Seal between an air-drive body and its end caps; two per drive, 600 a year. One shape should suit both caps.
- Body face, from its centre line and foot: 21 mm bores with 0.5 chamfers at ±16, height 18.5; 3 mm galleries at ±20.5, height 4.4.
- M5 screws pass at ±12, height 34.5, and ±26.5, height 5.8.
- The caps carry open air grooves, 2 wide, which the seal must cover. In one cap they run, on each side, from (24.5, 33) to (20, 25) and from (20.5, 11) to the gallery. In the other they run from each gallery to (7.4, 4.4) on its own side, then to (8.9, 14.6) on the other. These two don't join: one runs through drilled holes inside the cap for 5.5 either side of where they cross.
- The cap's recess is 1.6 deep and follows the seal's outline with 0.6 of play all round, and the metal faces must touch. Blind grooves, also 2 wide, give the rubber room: in the first cap where the other's grooves cross, in the second from (24.5, 33) to (20, 25) on each side.
- Air at 0.75 MPa, grease from the bores, 0 to 60 °C.

Grease and this temperature range suit nitrile, and a flat shape can be cut from sheet.

A 2 mm sheet in a 1.6 mm recess is squeezed by 0.4, a fifth, and the metal faces still meet, as the rubber can spread into the play at its edge, the grooves and the bores. A full-face gasket would have to carry the screws' clamping force, so this one is narrow: rings round the bores and bands over the grooves.

- Ring radius 13.8: the screws stand 16.5 from each bore's centre and are 2.5 in radius, which leaves 14.0.
- The bore holes are 22, clear of the chamfers, so each ring is 2.8 wide.
- Bands are 6 wide, which leaves 2 of rubber on each side of a groove.
- It has the bands for both caps and is symmetrical left to right, so one cutting tool serves and it can't be fitted at the wrong end.

CAD program (CadQuery, mm):

```python
"""Cap gasket."""

import math
import cadquery as cq

LEAD = 0.5
BORE_D, BORE_Y, BORE_Z = 21, 16, 18.5
GALLERY_D, GALLERY_Y, GALLERY_Z = 3, 20.5, 4.4
GASKET_T = 2
GASKET_RING, GASKET_BAND = 13.8, 6  # radius round each bore, width over each air way
PORT_X = 24.5
PORT_Y = 33
PORT_WAY, GALLERY_WAY = ((PORT_X, PORT_Y), (20, 25)), ((GALLERY_Y, 11), (GALLERY_Y, GALLERY_Z))
CROSS_Y, CROSS_ANGLE, CROSS_REACH = 9, 32, 10.5  # in the end cap each gallery crosses over to the other bore


def polar(r, angle):
    return r * math.cos(math.radians(angle)), r * math.sin(math.radians(angle))


def mirrored(points, side):
    return [(side * x, y) for x, y in points]


def crossing(along):
    """A point of the diving air way, so far past the middle of the end cap."""
    x, y = polar(along, CROSS_ANGLE)
    return -x, CROSS_Y + y


GALLERY, BEND = (GALLERY_Y, GALLERY_Z), crossing((GALLERY_Z - CROSS_Y) / math.sin(math.radians(CROSS_ANGLE)))
CROSS_WAY = (GALLERY, BEND, crossing(CROSS_REACH))


def band(a, b):
    """A straight band of the gasket from a to b, with round ends."""
    angle = math.degrees(math.atan2(b[1] - a[1], b[0] - a[0]))
    return (
        cq.Workplane("XY")
        .center((a[0] + b[0]) / 2, (a[1] + b[1]) / 2)
        .slot2D(math.dist(a, b) + GASKET_BAND, GASKET_BAND, angle)
        .extrude(GASKET_T)
    )


GASKET_HOLES = [(side * x, y, d) for x, y, d in ((BORE_Y, BORE_Z, BORE_D + 2 * LEAD), (*GALLERY, GALLERY_D)) for side in (-1, 1)]

# A narrow ring round each bore and a band over each air way; the cap seats on the body all round it.
gasket = cq.Workplane("XY").center(0, CROSS_Y).rect(2 * BORE_Y, GASKET_BAND).extrude(GASKET_T)
for side in (-1, 1):
    gasket = gasket.union(cq.Workplane("XY").center(side * BORE_Y, BORE_Z).circle(GASKET_RING).extrude(GASKET_T))
for way in (PORT_WAY, GALLERY_WAY, CROSS_WAY):
    for side in (-1, 1):
        points = mirrored(way, side)
        for a, b in zip(points, points[1:]):
            gasket = gasket.union(band(a, b))

for x, y, d in GASKET_HOLES:
    gasket = gasket.cut(cq.Workplane("XY").center(x, y).circle(d / 2).extrude(GASKET_T))

result = gasket
```
